- Job: caps the left wheel well of a low floor robot and holds the wheel's swinging arm in its bearings.
- Datum: x left of centre, y rearward from the middle, z up from the floor.
- Chassis well: rim at z 29.1, outer walls x 84.5 to 129. Screw posts at (81, 26), (81, -20), (132.5, 8), pilot 2.3.
- Arm pivot at y -42.7, z 29.1: journals 27.2 at x 106.3 to 109.3 and 7 at x 123.9 to 126.9. The chassis holds their lower halves.
- Tyre 52 x 19 at (99, 2, 26). The arm's end, radius 22.5 about the same axle, must stop at this height and 21° lower.
- Spring, 6.2 across, 12 N: from a 3 mm thick horn on the arm at (116.1, -47.6, 49) to a hook at y -2.5, z 51.4, fitted from above.
- Drop switch: two 2 mm holes 6.5 apart, centre (97.5, -39.5), underside z 46.6.
- Ceiling: z 54.5.
- At rest the pivot pushes up with 6 N and rearward with 12 N.
- 150,000 a year.

The cover is the upper half of two bearings, the anchor of a spring and both of the arm's stops, so these all sit in one PC-ABS moulding and stay true to each other.

The side walls are 3 mm. The roof is 1.6 mm and tops out at z 54.3, just under the ceiling. That leaves only 0.7 mm over the tyre's crown, so a window of 20.6 x 16 mm opens there.

A pad under the roof ends at z 48.4 and meets the arm's rim at ride height. The horn runs in a slot 4.2 mm wide, whose rear end stops it after 21°. The spring lies in a slot 7.4 mm wide, open from above; its hook drops behind a 2.9 mm peg, and the same opening lets the mould reach the peg.

A shelf beside the low front part carries two tapered pins for the switch. Three ears, 2.2 mm thick, take the screws that resist the pivot's push.

The part in FreeCAD (millimetres):

```python
"""Left wheel cover."""

import math
import FreeCAD as App
import Part
from FreeCAD import Vector

SIDES = (1, -1)  # the robot's left, then its right
HALF = 155  # half the length and width
HEIGHT = 57
WALL = 3  # of the chassis, the wheel covers and the upper housing's skirt, which may be trodden on
THIN = 1.8  # wall of the smaller mouldings
DRAFT = 1
RIB_DRAFT = 0.6
BIG = dict(pilot=2.3, clear=3.3, boss=6, head=6.3)
SWITCH_PIN = (1.95, 1.85, 5)  # a switch sits on two: diameter at root and tip, length
FINE, COARSE = 0.5, 0.6  # modules
PINION_Z = 11
FIRST_Z = 45
SECOND_Z = 44
IDLER_Z = 12
WHEEL_Z = 44
FIRST_U = FINE * (PINION_Z + FIRST_Z) / 2
SECOND_U = FIRST_U + FINE * (IDLER_Z + SECOND_Z) / 2
WHEEL_U = SECOND_U + COARSE * (IDLER_Z + WHEEL_Z) / 2
CASE_WALL = 1.6
CASE_SPLIT = 8
CASE_T = 14
TRACK_X = 99
AXLE_Y = 2
TYRE_D = 52
ARM_X = 109.6  # inner face of the gear arm
ARM_R = 22.5
ARM_TILT = 4
ARM_DROP = 21
PIVOT_Y = AXLE_Y - WHEEL_U * math.cos(math.radians(ARM_TILT))
PIVOT_Z = TYRE_D / 2 + WHEEL_U * math.sin(math.radians(ARM_TILT))
COLLAR_D, STUB_D = 27.2, 7  # the arm's two journals
HORN_EYE = (-6.3, 19.5)
HORN = [(-13, 5), (-3.5, 13), (-4.9, 16.2), (HORN_EYE[0], 16.2), HORN_EYE, (-8.5, 22), (-14, 20.6), (-15.8, 17.5)]
HORN_T = 3
WELL_X = (87.5, 108, 126)
WELL_Y = (-39.5, -28, 31.5)
CRADLES = [(ARM_X - 0.3 - WALL, ARM_X - 0.3, COLLAR_D), (ARM_X + CASE_T + 0.3, ARM_X + CASE_T + 0.3 + WALL, STUB_D)]
HOOD_TOP, HOOD_NOSE = 54.3, (-51.5, 45.8)  # wheel cover
HOOD_WINDOW = (20.6, 16)  # over the tyre's crown; the upper housing covers it
HOOD_SCREWS = [(81, 26), (81, -20), (132.5, 8)]
SPRING_X = ARM_X + CASE_SPLIT - HORN_T / 2
HOOD_HOOK = (-2.5, 51.4)  # where the spring's rear hook lies, behind a peg
DROP_SWITCH = (97.5, -39.55, HOOD_NOSE[1] + 0.8)  # trips 2.5 degrees before the arm's stop


def plan(*corners):
    """An outline through corners (x, y) or (x, y, radius)."""
    points = [Vector(c[0], c[1], 0) for c in corners]
    bends = []  # start, end and arc of each corner
    for i, (x, y, *radius) in enumerate(corners):
        p = points[i]
        if not radius:
            bends.append((p, p, None))
            continue
        r = radius[0]
        before = (points[i - 1] - p).normalize()
        after = (points[(i + 1) % len(points)] - p).normalize()
        half = before.getAngle(after) / 2
        start = p + before * (r / math.tan(half))
        end = p + after * (r / math.tan(half))
        middle = p + (before + after).normalize() * (r / math.sin(half) - r)
        bends.append((start, end, Part.Arc(start, middle, end).toShape()))
    edges = []
    for i, (start, end, arc) in enumerate(bends):
        edges.append(Part.LineSegment(bends[i - 1][1], start).toShape())
        if arc:
            edges.append(arc)
    return Part.Face(Part.Wire(edges))


def patch(at, size):
    """Limits x0, x1, y0, y1 of a rectangle about its middle."""
    return at[0] - size[0] / 2, at[0] + size[0] / 2, at[1] - size[1] / 2, at[1] + size[1] / 2


def slab(limits, radius, z0, z1):
    """An upright block with rounded corners."""
    x0, x1, y0, y1 = limits
    face = plan((x0, y0, radius), (x1, y0, radius), (x1, y1, radius), (x0, y1, radius))
    return face.translated(Vector(0, 0, z0)).extrude(Vector(0, 0, z1 - z0))


def on_side(shape):
    """Turn x, y, z into y, z, x."""
    return shape.rotated(Vector(0, 0, 0), Vector(1, 1, 1), 120)


def drafted(limits, z0, z1, angle=DRAFT):
    """A rectangle extruded from z0 to z1, narrowing on the way by the draft angle."""
    x0, x1, y0, y1 = limits
    d = abs(z1 - z0) * math.tan(math.radians(angle))
    low, high = limits, (x0 + d, x1 - d, y0 + d, y1 - d)
    if z1 < z0:
        low, high = high, low
    return on_side(Part.makeWedge(low[2], min(z0, z1), low[0], high[0], high[2],
                                  low[3], max(z0, z1), low[1], high[1], high[3]))


def taper(z0, z1, angle=RIB_DRAFT):
    return 2 * abs(z1 - z0) * math.tan(math.radians(angle))


def cones(points, d0, d1, z0, z1):
    """An upright cone at each point, d0 across at z0 and d1 at z1."""
    return [Part.makeCone(d0 / 2, d1 / 2, z1 - z0, Vector(x, y, z0)) for x, y in points]


def posts(points, d, z0, z1):
    """Drafted bosses that stand on z0 and are d across at their tip, z1."""
    return cones(points, d + taper(z0, z1), d, z0, z1)


def bores(points, d, z0, z1):
    return [Part.makeCylinder(d / 2, z1 - z0, Vector(x, y, z0)) for x, y in points]


def across(sketch, x0, x1):
    """A side view, drawn in y and z, extruded from x0 to x1."""
    return on_side(sketch.translated(Vector(0, 0, x0)).extrude(Vector(0, 0, x1 - x0)))


def swung(point, drop):
    """Place along y and height of a point (u, v) of the wheel arm when the arm has dropped."""
    angle = math.radians(ARM_TILT + drop)
    return PIVOT_Y + point[0] * math.cos(angle) + point[1] * math.sin(angle), PIVOT_Z - point[0] * math.sin(angle) + point[1] * math.cos(angle)


SWITCH_PITCH = 6.5  # holes of a 13 x 6 microswitch


def switch_pins(x, y):
    return [(x + s * SWITCH_PITCH / 2, y) for s in SIDES]


def switch_mount(at, foot):
    """Two posts that rise from foot and carry a microswitch on their pins."""
    (x, y, z), (root, tip, length) = at, SWITCH_PIN
    return [*posts(switch_pins(x, y), 3.6, foot, z), *cones(switch_pins(x, y), root, tip, z, z + length)]


def cradle(x0, x1, d):
    """The room for a journal of the wheel arm; the cover holds its upper half."""
    return Part.makeCylinder(d / 2 + 0.15, x1 - x0, Vector(x0, PIVOT_Y, PIVOT_Z), Vector(1, 0, 0))


def hood(w):
    """The wheel cover's outside (w = 0), or the room in it."""
    (inner, _, outer), (_, front, rear) = WELL_X, WELL_Y
    (a0, _, _), (_, b1, _) = CRADLES
    foot, side, roof = PIVOT_Z - (w > 0), WALL if w else 0, CASE_WALL if w else 0
    arch = plan((front - 9, foot), (rear + 9, foot), (rear + WALL - side, foot + 9), (rear + WALL - side, HOOD_TOP - roof, 15 - roof), (front - WALL + side, HOOD_TOP - roof, 15 - roof), (front - WALL + side, foot + 9))
    solid = drafted((inner - WALL + side, outer + WALL - side, front - 2.2 + side, rear + 2.2 - side), foot, HOOD_TOP)
    solid = solid.common(across(arch, 0, HALF))
    nose = drafted((a0 + side, b1 - side, HOOD_NOSE[0] - 2 * side, front + 6), foot, HOOD_NOSE[1] - roof, RIB_DRAFT)
    return solid.fuse(nose).removeSplitter()


def spring_slot():
    return drafted((SPRING_X - 3.7, SPRING_X + 3.7, WELL_Y[1] - 4, HOOD_HOOK[0]), HOOD_NOSE[1], HEIGHT, -3)


def hook_room():
    return drafted((SPRING_X - 2.4, SPRING_X + 2.4, HOOD_HOOK[0] - 4.2, HOOD_HOOK[0] + 0.5), HOOD_HOOK[1] - 0.5, HEIGHT, -3)


def switch_shelf(root):
    return DROP_SWITCH[0] - 7.5, CRADLES[0][0] + root, DROP_SWITCH[1] - 6, DROP_SWITCH[1] + 4


def hood_rooms():
    """The room in the wheel cover, the upper halves of the arm's bearings, and the room under the switch."""
    (a0, a1, _), (b0, b1, _) = CRADLES
    return [hood(WALL), cradle(a0 - 6, a1 + 0.5, COLLAR_D), cradle(b0 - 1, b1 + 1, STUB_D), drafted(switch_shelf(0.25), HOOD_NOSE[1] - THIN, PIVOT_Z, -3)]


def make_left_wheel_cover():
    stop = max(swung(p, ARM_DROP)[0] for p in HORN[1:3])
    hook_y, hook_z = HOOD_HOOK
    ears = [slab(patch((x + (1.5 if x < TRACK_X else -1.5), y), (10, 7.4)), 2.4, PIVOT_Z, PIVOT_Z + 2.2) for x, y in HOOD_SCREWS]
    cover = hood(0).fuse([*ears, drafted(switch_shelf(1), HOOD_NOSE[1], HOOD_NOSE[1] - THIN, 0)]).removeSplitter()
    for room in [*hood_rooms(),
                 spring_slot(),
                 slab(patch((TRACK_X, AXLE_Y), HOOD_WINDOW), 2, HOOD_TOP - 3, HEIGHT),
                 drafted(patch((SPRING_X, stop - 10), (HORN_T + 1.2, 20)), PIVOT_Z, HEIGHT, 0),
                 *bores(HOOD_SCREWS, BIG["clear"], 0, HEIGHT)]:
        cover = cover.cut(room)
    cover = cover.fuse([
        drafted(patch((ARM_X + 1.6, AXLE_Y), (1.8, 8)), HOOD_TOP - 1, TYRE_D / 2 + ARM_R - 0.08, 0.5),  # the arm's upper stop
        drafted(patch((SPRING_X, hook_y + 2.9), (6.4, 6)), HOOD_TOP - 1, hook_z - 2, 3),
        drafted(patch((SPRING_X, hook_y - 0.9), (4.2, 6)), hook_z - 0.5, hook_z - 2, 28),
        *switch_mount(DROP_SWITCH, HOOD_NOSE[1] - 1)]).removeSplitter()
    cover = cover.cut(hook_room())
    cover = cover.fuse(posts([(SPRING_X, hook_y - 1.85)], 2.9, hook_z - 1, hook_z + 1.6))
    return cover.removeSplitter()


result = make_left_wheel_cover()
Part.show(result)
```
